The stiff fingers of a small gripper need soft ends that hold wooden blocks as well as a playing card. Positions count from the finger's main pivot, y toward the tip and x negative toward the other finger.

- The finger ends in a tongue 4 mm thick, from x = −10.5 to −6.6, ending at y = 53.5. Its inner edge has a barb 0.5 mm high, at y = 46 to 49.5.
- The finger's shoulder, where the part ends, is at y = 37.
- With the gripper driven fully shut, the middle plane between the fingers lies at x = −14.8. The two ends must already press on each other there.
- Closing force at stall: 14 N on a card, 26 N on a 45 mm block. Each finger carries half of 0.5 kg by friction.
- It must stay on in use, yet be replaceable by hand without glue.
- 4,000 a year.

Grip and replacement both call for a soft piece that stretches over the tongue. I mould it in TPE, with a slide for the pocket.

The pocket follows the tongue and its barb but is 0.1 mm smaller, so the cap sits tight and the barb keeps it from creeping off.

The pad's face lies at x = −16.2, about 1.4 mm past the middle plane of the shut gripper. That overlap takes up play in the pivots and presses the pads together on a card.

Between tongue and face there are 5.7 mm of soft material, and the tongue reaches behind most of the pad, so it can't simply fold back. The cap is 7 mm thick, which leaves about 1.5 mm of wall on either side of the tongue. The face is flat for some 7 mm along the finger, and 1 mm radii round its rims.

CAD program (CadQuery, mm):

```python
"""Fingertip cap."""

import cadquery as cq

GRIP_T = 4
TONGUE_EDGE = [(-10.5, 36), (-6.6, 36), (-6.6, 48), (-8.7, 53.5), (-10.5, 53.5)]  # reaches behind the cap's pad
TONGUE_BARB = [(-10.5, 49.5), (-11, 46.5), (-11, 46), (-10.5, 45.8)]  # the soft cap stretches over it
CAP_EDGE = [(-5.7, 37), (-5, 48), (-7.5, 55), (-16.2, 58.5), (-16.2, 47), (-14.3, 44), (-11.4, 41.5), (-11.4, 37)]
CAP_RADII = (14, 6, 2, 4, 5, 2)
CAP_T, CAP_GRIP = 7, 0.1


def tongue(grip):
    thickness = GRIP_T - grip
    return (
        cq.Workplane("XY", origin=(0, 0, -thickness / 2))
        .polyline(TONGUE_EDGE + TONGUE_BARB)
        .close()
        .offset2D(-grip / 2, "intersection")
        .extrude(thickness)
    )


def cap_form():
    body = cq.Workplane("XY", origin=(0, 0, -CAP_T / 2)).polyline(CAP_EDGE).close().extrude(CAP_T)
    for corner, radius in zip(CAP_EDGE[1:-1], CAP_RADII):
        body = body.edges(cq.selectors.NearestToPointSelector((*corner, 0))).fillet(radius)
    return body.faces("|Z").edges().filter(lambda e: e.Center().y > CAP_EDGE[0][1] + 0.1).fillet(1)


result = cap_form().cut(tongue(CAP_GRIP))
```
